Inside a Venus lander's periscope a small mirror nods to scan each picture line. It is 14 x 14 x 2 mm, bonded on, and at rest stands at 45 degrees to the tube's axis. It turns about a fixed 3 mm pin across a 16 mm wide slot. A 2 mm push rod comes up 9 mm to one side of the pin, in the middle of the slot, and ends in a hook that points sideways along the pin's direction. A 2.1 mm hole guides the rod up to 20 mm below the pin. The rod moves 1.6 mm up and down, once every 3.5 s. Everything must stay inside a 32 mm bore. The window beside it reaches 490 °C, and entry brings 170 g. Four a year are made.

The rod's 1.6 mm on a 9 mm lever turns the mirror by 10.2 degrees each way. Loads are tiny, so play and room decide the shape.

The body is 15.8 mm wide, which leaves 0.1 mm on each side of the slot and keeps the mirror from wandering along its pin. The 45 degree seat lies 3 mm from the pin's axis, as close as the hole allows with about 1.5 mm of wall. The pin hole is reamed to 3.03 mm.

Beyond the seat most of the lever's width is cut away. The 3.5 mm web that remains at one side takes the hook in a 2.05 mm hole, and the rod rises freely beside it. The hook runs straight but its hole swings in an arc, so the hole is set 9.06 mm from the pin: it lies 0.06 mm outside the rod's line at rest and 0.08 mm inside it at both ends of the stroke. The play of hook and guide, 0.075 mm to each side, and a slight lean of the rod take that up. The slanted seat and offset web suit milling from a block. Titanium grade 2 is light and stands the warmth near the window.

CAD program (CadQuery, mm):

```python
"""Mirror holder."""

from math import sqrt
import cadquery as cq

PORT_BORE = 36
PIVOT_D = 3
LEVER = 9
MIRROR = (14, 14, 2)
MIRROR_BACK = 3
MIRROR_DROP = 4
HOLDER_W, HOLDER_WEB = 15.8, 3.5
MIRROR_SEAT = [((s + MIRROR_BACK) / sqrt(2), (s - MIRROR_BACK) / sqrt(2)) for s in (-MIRROR_DROP - MIRROR[0] / 2, MIRROR[0] / 2 - MIRROR_DROP)]
HOLDER = [*MIRROR_SEAT, (MIRROR_SEAT[1][0], 3), (-LEVER - 3, 3), (-LEVER - 3, -3)]
ROD_D = 2

relief = cq.Workplane("XY").box(LEVER, HOLDER_W, PORT_BORE, centered=(False, False, True)).translate(
    (HOLDER[0][0] - LEVER, -HOLDER_W / 2 - HOLDER_WEB, 0)
)

holder = (
    cq.Workplane("XZ")
    .polyline(HOLDER)
    .close()
    .extrude(HOLDER_W / 2, both=True)
    .cut(relief)
    .copyWorkplane(cq.Workplane("XZ", origin=(0, -HOLDER_W / 2, 0)))
    .pushPoints([(0, 0)])
    .hole(PIVOT_D + 0.03)
    .pushPoints([(-LEVER - 0.06, 0)])
    .hole(ROD_D + 0.05)
)

result = holder
```
